The housing of a small air cylinder with two pistons side by side; 20,000 a year. Distances run from the front face, heights from the underside.

- Two 10 mm pistons, axes 20 mm apart, 7 mm high. Their seals, 10.6 mm across as fitted on the pistons, enter from the front.
- 12 mm covers: front ones between a ring at 2.5 mm and a step at 27 mm; rear ones between a ring 1.5 mm and a step 5.9 mm from the rear face, at 65 mm. Ring grooves 12.65 x 0.7 mm.
- M5 fittings on both sides feed both bores, at 28.5 to 32 mm and 55 to 59 mm. Spare ports take plugs that seat 6.5 mm deep.
- M4 stop bolt, central, 12 mm high, reaching 11.3 mm in.
- Mounting at 20 and 50 mm: M3 from above, M4 from below, M3 in the sides.
- Top switch grooves 6.6 x 4.7 mm, mouth 5.8 mm, lips 0.7 mm, 17.1 mm off centre.
- Proof pressure 1.05 MPa; within 52 x 20 mm.

Two lipped grooves run the whole length, so I extrude the section in 6063-T6, 46 x 17 mm, with the bores cored at 9 mm. Milling the lips in 20,000 bodies would cost far more than a die.

The bores are finished to 10.03 mm and the seats to 12.03 mm; hard anodising closes each by 0.025 mm and gives the seals a hard surface. From the front seats to 32 mm the bore is 11 mm, so the piston seals pass the air holes untouched, and a 30° cone leads them in.

One 2.5 mm cross drilling serves each pair of chambers. It opens into an M5 port on each side with a flat floor at 6.5 mm for the plug.

The thinnest wall is 0.36 mm, between a ring groove and a switch groove. It lies outside the cover seals and holds no pressure, but each extrusion lot needs gauging. Under pressure the thinnest wall is 0.66 mm: 1.05 x 6.0/0.66 = 9.5 MPa.

The part in CadQuery (millimetres):

```python
"""Body."""

from math import radians, tan
import cadquery as cq

BORE = 10
ROD_PITCH, AXIS_Z = 20, 7
ROD_YS = (ROD_PITCH / 2, -ROD_PITCH / 2)  # long rod, short rod
PITCH = {3: 0.5, 4: 0.7, 5: 0.8}  # ISO metric coarse
SINK, BREAK = 0.4, 0.2  # chamfers at tapped mouths and at plain edges
DRILL_POINT, LEAD_ANGLE = 140, 30
OVERSIZE = 0.03  # bores are cut so much over: 25 um of hard anodising closes them by 0.025
BODY_L, BODY_W, BODY_H, BODY_EDGE = 65, 46, 17, 0.5
SLOT_Y, SLOT_W, SLOT_MOUTH, SLOT_DEPTH, SLOT_R = 17.1, 6.6, 5.8, 4.7, 0.4  # switch grooves
LIP_H, NOTCH_DOWN, NOTCH = 0.7, 2.9, 0.25
RELIEF_MOUTH, RELIEF_FLOOR, RELIEF_DEPTH = (13.2, 19.6), (15, 19), 1.4  # underside channels
BORE_D, SEAT_D, SEAT_LEAD = BORE + OVERSIZE, 12 + OVERSIZE, 0.3
FRONT_SEAT, REAR_SEAT = 27, 5.9  # depths of the cover seats
THROAT_D, THROAT_END, BORE_LEAD = 11, 32, 0.4  # the piston seal passes the front air holes untouched
FRONT_CLIP, REAR_CLIP = 2.5, 1.5  # from the end faces to the ring grooves
CLIP_GROOVE_D, CLIP_GROOVE_W = 12.65, 0.7  # ANSI B27.7 groove for a 3BM1-12 ring
MOUNT_XS, MOUNT_D, MOUNT_CB, MOUNT_CB_DEPTH = (20, 50), 3.4, 6.5, 3.3  # for ISO 4762 M3
UNDER_M, UNDER_DEPTH = 4, 7  # the same holes, tapped M4 from below
SIDE_M, SIDE_DEPTH = 3, 4.5  # M3 side mounting holes
PORT_XS, PORT_M, PORT_DEPTH = (30, 56.3), 5, 5.2  # M5 x 0.8 air ports
PLUG_L = 6
PLUG_SUNK = 0.5
PORT_FLOOR = PLUG_SUNK + PLUG_L
PASSAGE_D = 2.5  # cross drillings that join both bores
BOLT_Z, BOLT_M, BOLT_HOLE_DEPTH = 12, 4, 12.5  # the adjuster's thread


def core(m):
    """Tap drill size."""
    return m - PITCH[m]


def drilled(m, depth):
    """Depth of the full core diameter under a thread of that depth."""
    return depth + 1.5 * PITCH[m] + 0.1


def point(d):
    """Height of a drill's point."""
    return d / 2 / tan(radians(DRILL_POINT / 2))


def facing(part, origin, x_dir, normal):
    """The part with a workplane at origin, facing along normal."""
    return part.copyWorkplane(cq.Workplane(cq.Plane(origin, x_dir, normal)))


def tapped_hole(work, points, m, depth, blind=True, sink=SINK):
    """A chamfered thread; a blind one ends in its core hole and the drill's point."""
    work = work.pushPoints(points).cskHole(m, m + 2 * sink, 90, depth)
    if blind:
        work = work.pushPoints(points).hole(core(m), drilled(m, depth))
        tip = cq.Solid.makeCone(
            core(m) / 2, 0, point(core(m)), cq.Vector(0, 0, -drilled(m, depth)), cq.Vector(0, 0, -1)
        )
        work = work.pushPoints(points).cutEach(lambda loc: tip.moved(loc), True)
    return work


def body_outline():
    """The extruded section as (y, z, corner radius)."""
    side, floor, notch_z = BODY_W / 2, BODY_H - SLOT_DEPTH, BODY_H - NOTCH_DOWN
    outer, inner, lip = SLOT_Y + SLOT_W / 2, SLOT_Y - SLOT_W / 2, (SLOT_W - SLOT_MOUTH) / 2
    lip_z = BODY_H - LIP_H
    half = [
        (RELIEF_MOUTH[0], 0, 1), (RELIEF_FLOOR[0], RELIEF_DEPTH, 1),
        (RELIEF_FLOOR[1], RELIEF_DEPTH, SLOT_R), (RELIEF_MOUTH[1], 0, SLOT_R),
        (side - BODY_EDGE, 0, 0), (side, BODY_EDGE, 0), (side, BODY_H - BODY_EDGE, 0), (side - BODY_EDGE, BODY_H, 0),
        (outer - lip, BODY_H, BREAK), (outer - lip, lip_z, 0), (outer, lip_z - lip, 0),
        (outer, notch_z + NOTCH, 0), (outer + NOTCH, notch_z, 0), (outer, notch_z - NOTCH, 0),
        (outer, floor, SLOT_R), (inner, floor, SLOT_R),
        (inner, lip_z - lip, 0), (inner + lip, lip_z, 0), (inner + lip, BODY_H, BREAK),
    ]
    return half + [(-y, z, r) for y, z, r in reversed(half)]


body = cq.Workplane("YZ").polyline([(y, z) for y, z, _ in body_outline()]).close().extrude(BODY_L)
for radius in (1, SLOT_R, BREAK):
    corners = [(round(y, 3), round(z, 3)) for y, z, r in body_outline() if r == radius]
    body = (
        body.edges("|X")
        .filter(lambda e: (round(e.Center().y, 3), round(e.Center().z, 3)) in corners)
        .fillet(radius)
    )

# chamfers round both end faces
envelope = (
    cq.Workplane("XY")
    .box(BODY_L, BODY_W, BODY_H, centered=(False, True, False))
    .edges("|X").chamfer(BODY_EDGE)
    .faces("|X").edges().chamfer(BODY_EDGE)
)
body = body.intersect(envelope)

rods = [(y, 0) for y in ROD_YS]
for x, out, depth, clip in ((0, -1, FRONT_SEAT, FRONT_CLIP), (BODY_L, 1, REAR_SEAT, REAR_CLIP)):
    body = (
        facing(body, (x, 0, AXIS_Z), (0, 1, 0), (out, 0, 0))
        .pushPoints(rods)
        .cskHole(SEAT_D, SEAT_D + 2 * SEAT_LEAD, 2 * LEAD_ANGLE, depth)
    )
    body = (
        facing(body, (x - out * clip, 0, AXIS_Z), (0, 1, 0), (out, 0, 0))
        .pushPoints(rods)
        .hole(CLIP_GROOVE_D, CLIP_GROOVE_W)
    )
body = facing(body, (0, 0, AXIS_Z), (0, 1, 0), (-1, 0, 0)).pushPoints(rods).hole(THROAT_D, THROAT_END)
body = (
    facing(body, (THROAT_END, 0, AXIS_Z), (0, 1, 0), (-1, 0, 0))
    .pushPoints(rods)
    .cskHole(BORE_D, BORE_D + 2 * BORE_LEAD, 2 * LEAD_ANGLE, BODY_L)
)

body = tapped_hole(facing(body, (0, 0, BOLT_Z), (0, 1, 0), (-1, 0, 0)), [(0, 0)], BOLT_M, BOLT_HOLE_DEPTH)

mounts = [(x, 0) for x in MOUNT_XS]
body = (
    facing(body, (0, 0, BODY_H), (1, 0, 0), (0, 0, 1))
    .pushPoints(mounts)
    .cskHole(MOUNT_CB, MOUNT_CB + 2 * BREAK, 90, MOUNT_CB_DEPTH)
)
body = (
    facing(body, (0, 0, BODY_H - MOUNT_CB_DEPTH), (1, 0, 0), (0, 0, 1))
    .pushPoints(mounts)
    .cskHole(MOUNT_D, MOUNT_D + 2 * BREAK, 90, BODY_H)
)
body = tapped_hole(facing(body, (0, 0, 0), (1, 0, 0), (0, 0, -1)), mounts, UNDER_M, UNDER_DEPTH, blind=False)

ports = [(x, 0) for x in PORT_XS]
for out in (-1, 1):
    side = facing(body, (0, out * BODY_W / 2, BODY_H / 2), (1, 0, 0), (0, out, 0))
    body = tapped_hole(side, mounts, SIDE_M, SIDE_DEPTH)
    side = facing(body, (0, out * BODY_W / 2, AXIS_Z), (1, 0, 0), (0, out, 0))
    body = (
        tapped_hole(side, ports, PORT_M, PORT_DEPTH, blind=False, sink=BREAK)
        .pushPoints(ports)
        .hole(core(PORT_M), PORT_FLOOR)
    )
body = facing(body, (0, BODY_W / 2, AXIS_Z), (1, 0, 0), (0, 1, 0)).pushPoints(ports).hole(PASSAGE_D)

result = body
```
